Grip on soapy tile is the job here. This ring fits a driven wheel of a 1.75 kg scrubbing robot, whose axle runs 30 mm above the floor.

The wheel's rim is 49 mm in diameter and 13 mm wide. It carries twelve keys, evenly spaced, each 1.3 high and 4.5 wide. They run from the middle of the rim to one face and to the other in turn. The wheel turns in a well of 32 mm radius round the axle.

Normal load is 5 N, but 105 N when someone leans on the robot. Drive torque reaches 0.5 N m if the wheel jams. The tyre must neither turn nor creep sideways on its rim, and should go on without glue. Water and household cleaners are always present. Yearly need: 40,000.

I mould it in TPE, which is soft enough to grip and to stretch over the keys, and needs no curing.

The free bore is 48 mm, so on the 49 mm rim it is stretched by 2% and sits tight. Twelve keyways match the keys. Since they open to alternate faces, their closed ends block sliding both ways, and their sides carry the torque: 0.5 N m at 25 mm radius is only 20 N in all. They also suit the mould, because each half forms the keyways that open toward it.

The outside is moulded to 30 mm radius. The stretch on the rim pushes it out by nearly 0.5 mm, which leaves about 1.5 mm to the well. But it also lifts the axle by as much above its 30 mm, so the outside must be moulded to 29.6 mm radius instead; 2.4 mm of material then remains over the keys. Thirty-six cross lugs, 1.4 mm high and about 2.7 mm wide at the crown, leave gaps for water to escape. At a pitch of 5.2 mm they follow closely enough for a smooth roll. Over the keys, 2.8 mm of material remains under the lugs.

The model, in build123d:

```python
"""Tyre. Its bore is drawn free: it is stretched over the hub and its keys."""

import math
from build123d import *

DRAFT = 1
PIN_DRAFT = 0.6
WHEEL_R = 30
WHEEL_W = 13
LUGS, LUG_HIGH, LUG_WIDE = 36, 1.4, 2.8
RIM_R = 24.5
TYRE_STRETCH = 0.5
TYRE_KEYS = 12
KEY = (1.3, 4.5)


def rounded_edges(corners):
    """Lines and arcs through corners (x, y, radius), open at both ends."""
    points, edges = [Vector(x, y) for x, y, _ in corners], []
    last = points[0]
    for before, here, after, (_, _, r) in zip(points, points[1:], points[2:], corners[1:]):
        a, b = (before - here).normalized(), (after - here).normalized()
        half = math.radians(a.get_angle(b)) / 2
        start, end = here + a * (r / math.tan(half)), here + b * (r / math.tan(half))
        edges.append(Edge.make_line(last, start))
        if r:
            edges.append(Edge.make_three_point_arc(start, here + (a + b).normalized() * (r / math.sin(half) - r), end))
        last = end
    return [*edges, Edge.make_line(last, points[-1])]


def outline(corners, inset=0.0, plane=Plane.XY):
    """A face with rounded corners (x, y, radius), drawn in by inset."""
    points = [Vector(x, y) for x, y, _ in corners]
    turn = math.copysign(1, sum(p.cross(q).Z for p, q in zip(points, points[1:] + points[:1])))
    moved = []
    for k, (here, (_, _, r)) in enumerate(zip(points, corners)):
        a, b = (here - points[k - 1]).normalized(), (points[(k + 1) % len(points)] - here).normalized()
        p = here + Vector(0, 0, turn).cross(a + b) * (inset / (1 + a.dot(b)))
        moved.append((p.X, p.Y, r and max(r - inset * turn * math.copysign(1, a.cross(b).Z), 0.5)))
    moved = moved[::int(turn)]
    start = ((moved[0][0] + moved[-1][0]) / 2, (moved[0][1] + moved[-1][1]) / 2, 0)
    return plane * Face(Wire(rounded_edges([start, *moved, start]))).clean()


def rectangle(x0, x1, y0, y1, r=0):
    return (x0, y0, r), (x1, y0, r), (x1, y1, r), (x0, y1, r)


def level(z):
    return Plane.XY.offset(z)


def prism(corners, wide, narrow, inset=0.0, draft=DRAFT):
    """An upright body on an outline, which narrows by its draft from the height wide to the height narrow."""
    face = outline(corners, inset, level(wide))
    with BuildPart() as part:
        extrude(face if narrow > wide else -face, abs(narrow - wide), taper=draft)
    return part.part


def tyre_keys(grow):
    """From the middle of the rim they run to its two faces in turn, so that the tyre can neither turn nor slide off."""
    key = rectangle(RIM_R - 1, RIM_R + KEY[0], -KEY[1] / 2, KEY[1] / 2)
    return [Rot(Z=360 * k / TYRE_KEYS) * prism(key, WHEEL_W / 2, WHEEL_W * (1 - k % 2), -grow, PIN_DRAFT) for k in range(TYRE_KEYS)]


with BuildPart() as part:
    with BuildSketch():
        Circle(WHEEL_R - LUG_HIGH)
        with PolarLocations(WHEEL_R - LUG_HIGH - 0.5, LUGS, start_angle=-90):
            Trapezoid(LUG_WIDE + 0.8, LUG_HIGH + 0.47, 76, rotation=-90, align=(Align.CENTER, Align.MIN))
        Circle(RIM_R - TYRE_STRETCH, mode=Mode.SUBTRACT)
    extrude(amount=WHEEL_W)
    add(tyre_keys(0), mode=Mode.SUBTRACT)

result = part.part
```
